Background: the back of a benchtop soldering machine's cabinet, removed for service. A 500 g solder reel hangs outside it.

Positions are (x, z) from the middle of the cabinet's width at bench level, seen from the front.
- Cabinet back: 400 wide, from z 15 to 282.
- M3 threads at (±190, 50), (±190, 150), (±190, 250), (0, 272), (-22, 250), (26, 95). Welding puts them up to 0.3 out.
- Mains inlet, flange 44 × 35, at (2, 125), and pedal socket, 15 across, at (2, 165). Both stay on the machine when the cover comes off.
- Reel brackets: M4 at (-142, 83), (-142, 107), (-50, 83), (-50, 107).
- Solder crosses the cover at x -96 ± 14, between z 69 and 78.
- Warm air leaves near the top, through openings no wider than 5.
- An earth connection inside at (70, 130).
- 300 a year.

One flat sheet does the whole job, so the cover is 1.2 mm DC01, laser cut and left unbent. Its cut edges are brushed, because hands hold it during service, and it is powder coated. The round pedal window is brushed by 0.3 mm too, because a finger fits in it; only the holes for screws and nuts, 5.4 mm at most, keep square edges.

It measures 394 × 263 mm and stays 2 to 3 mm inside the cabinet's outline. The nine screw holes are 4 mm for M3, which takes up the scatter of the welded threads.

Inlet and pedal socket stay behind, so each gets a window to pass through: 46 × 37 mm, 1 mm clear round the flange, and 22 mm round.

The solder's window is 44 × 20 mm and sits higher than the full reel's wire, because the wire comes in higher as the reel empties. The brackets' four holes are 5.4 mm and take pressed-in M4 nuts, so the reel can be hung from outside.

Twenty-eight slots of 30 × 4 mm round z 210 give about 33 cm² for the warm air.

A plain coated sheet would have nothing to earth it by, and its screws can't be trusted to make contact through the powder. So an M3 weld bush, 6 mm across and 6 mm high, is welded to its inside at (70, 130) before it is coated, and the bush's thread and end are kept free of powder for the earth lug. Like the pressed-in nuts, the bush is a bought part and isn't in the model of the sheet.

The model, in FreeCAD:

```python
"""Rear cover."""

import FreeCAD as App
import Part
from FreeCAD import Vector

WIDTH = 400
FOOT_H = 15
TOP = 282
SKIN = 1.2
EDGE_BREAK = 0.3  # brushed onto the cut edges of the panels that are too large to tumble
FINGER = 12  # a round hole this wide or wider takes a finger, so it is brushed too
LOOSE_HOLE = 4  # for M3 screws that go into the welded cabinet
SIDE_VENT = (30, 4)
COVER_SCREW_ZS, COVER_EDGE, COVER_GAP = (50, 150, 250), 10, 2
INLET_AT = (2, 125)
INLET_FLANGE = (44, 35)
PEDAL_AT = (2, 165)
PEDAL_WINDOW = 22
WIRE_WINDOW = (44, 20)  # in the rear cover
BULK_COVER_SCREWS = [(-22, 250), (26, 95)]
IRON_X = -96
WIRE_Z = 69.5
WIRE_D = 0.8
REEL_WOUND = 50
REEL_Z = WIRE_Z + (WIRE_D + REEL_WOUND) / 2 + 0.1
REEL_BRACKET_X = 29
REEL_BRACKET_SCREWS = (17, 24)
CLINCH = {3: (4.2, 6.3, 1.5), 4: (5.4, 7.9, 2), 5: (6.4, 8.7, 2)}  # shank, body, height
REAR = Vector(0, 1, 0)


def corners(width, height, centre=(0, 0)):
    return [(centre[0] + i * width / 2, centre[1] + j * height / 2) for i in (-1, 1) for j in (-1, 1)]


def either(size):
    return -size / 2, size / 2


def arc(radius, x, y, start, end):
    return Part.makeCircle(radius, Vector(x, y, 0), Vector(0, 0, 1), start, end)


def joined(arcs):
    """The face inside arcs that follow each other counterclockwise, with straight lines between them."""
    lines = [Part.makeLine(a.Vertexes[-1].Point, b.Vertexes[0].Point) for a, b in zip(arcs, arcs[1:] + arcs[:1])]
    return Part.Face(Part.Wire(Part.sortEdges(arcs + lines)[0]))


def rounded_rectangle(width, height, radius, centre):
    x, y = centre
    dx, dy = width / 2 - radius, height / 2 - radius
    return joined([
        arc(radius, x + dx, y + dy, 0, 90),
        arc(radius, x - dx, y + dy, 90, 180),
        arc(radius, x - dx, y - dy, 180, 270),
        arc(radius, x + dx, y - dy, 270, 360),
    ])


def slot(length, width, centre):
    x, y = centre
    dx = (length - width) / 2
    return joined([arc(width / 2, x + dx, y, -90, 90), arc(width / 2, x - dx, y, 90, 270)])


def break_cut_edges(sheet, thickness):
    """On both sides of a sheet. Round holes for screws and clinch nuts stay square."""
    edges = [edge for edge in sheet.Edges if abs(edge.CenterOfMass.y - thickness / 2) > thickness / 4]
    return sheet.makeChamfer(EDGE_BREAK, [edge for edge in edges if len(edge.Vertexes) > 1 or 2 * edge.Curve.Radius >= FINGER])


REEL_FOOT_SCREWS = corners(2 * (REEL_BRACKET_X + REEL_BRACKET_SCREWS[0]), REEL_BRACKET_SCREWS[1], (IRON_X, REEL_Z))
COVER_SCREWS = [(x, z) for x in either(WIDTH - 2 * COVER_EDGE) for z in COVER_SCREW_ZS] + [(0, TOP - COVER_EDGE), *BULK_COVER_SCREWS]


def rear_cover_face():
    cover = rounded_rectangle(WIDTH - 2 * COVER_GAP - 2, TOP - FOOT_H - 2 * COVER_GAP, 3, (0, (FOOT_H + TOP) / 2))
    openings = []
    for d, spots in [(LOOSE_HOLE, COVER_SCREWS), (CLINCH[4][0], REEL_FOOT_SCREWS), (PEDAL_WINDOW, [PEDAL_AT])]:
        for x, y in spots:
            openings.append(Part.Face(Part.Wire(Part.makeCircle(d / 2, Vector(x, y, 0)))))
    openings.append(rounded_rectangle(*WIRE_WINDOW, 4, (IRON_X, WIRE_Z + WIRE_WINDOW[1] / 5)))
    openings.append(rounded_rectangle(INLET_FLANGE[0] + 2, INLET_FLANGE[1] + 2, 7, INLET_AT))
    for i in range(7):
        for j in range(4):
            openings.append(slot(*SIDE_VENT, (45 * (i - 3), 210 + 15 * (j - 1.5))))
    return cover.cut(openings).Faces[0]


# the face is drawn in XY and stood up, so that its y becomes z
cover = rear_cover_face().rotated(Vector(0, 0, 0), Vector(1, 0, 0), 90).extrude(REAR * SKIN)
cover = break_cut_edges(cover, SKIN)

result = cover  # without its bought parts: the M4 clinch nuts, and the M3 weld bush for earth, inside at (70, 130)
Part.show(result)
```
